Four of these posts carry the hand starter of a small engine behind its support plate, and they keep the starter's carrier plate parallel to the support at 60 mm from face to face. Each stands on a corner of a 110 × 108 mm rectangle centred on the crank, where a 126 mm toothed ring spins between them, and is held by an M6 × 20 screw through the 10 mm support at one end and another through the 5 mm carrier at the other. A pull of 220 N on the cord loads the four sideways, two of them also hold a bought cable clip made for 14 mm posts, and at 6,000 a year they live outdoors in constant vibration.

The clip wants 14 mm, so all four posts are turned to that from 6061-T6 bar, 60 mm long, and anodised against weather. They stand 77 mm from the crank axis, which leaves 7 mm between post and toothed ring.

Strength isn't the limit. With 55 N on each post, even one held at a single end sees 55 × 60 = 3.3 Nm, about 13 MPa across its threaded end.

The screws reach 10 mm into one end and 15 mm into the other. Both ends are tapped 17 mm deep, so a post fits either way round and the longer reach still has 2 mm to spare. About 20 mm of solid bar remains between the holes. A 0.5 mm chamfer at each end keeps burrs off the faces that set the carrier's distance.

CAD program (CadQuery, mm):

```python
"""Starter spacer."""

import math
import cadquery as cq

PITCH = {5: 0.8, 6: 1, 8: 1.25, 12: 1.75}
SUPPORT_Z = -62
SUPPORT_T = 10
SPACER_THREAD = 17
CARRIER_Z = -132
SUPPORT_BACK = SUPPORT_Z - SUPPORT_T


def turned(profile):
    """Revolves (radius, z) points about z."""
    return cq.Workplane("XZ").polyline(profile).close().revolve(360, (0, 0), (0, 1))


def tapped(d, depth, z):
    """Blind threads down from z, with the tap drill's room under them."""
    pitch = PITCH[d]
    core, floor = round(d - pitch + 0.01, 1) / 2, z - depth - 2 * pitch
    return turned([
        (0, z),
        (d / 2, z),
        (d / 2, z - depth),
        (core, z - depth),
        (core, floor),
        (0, floor - core * math.tan(math.radians(20))),
    ])


SPACER_LENGTH = SUPPORT_BACK - CARRIER_Z
SPACER_PROFILE = [(0, 0), (6.5, 0), (7, 0.5), (7, SPACER_LENGTH - 0.5), (6.5, SPACER_LENGTH), (0, SPACER_LENGTH)]

spacer = (
    turned(SPACER_PROFILE)
    .cut(tapped(6, SPACER_THREAD, SPACER_LENGTH))
    .cut(tapped(6, SPACER_THREAD, 0).rotate((0, 0, 0), (0, 1, 0), 180))
)

result = spacer
```
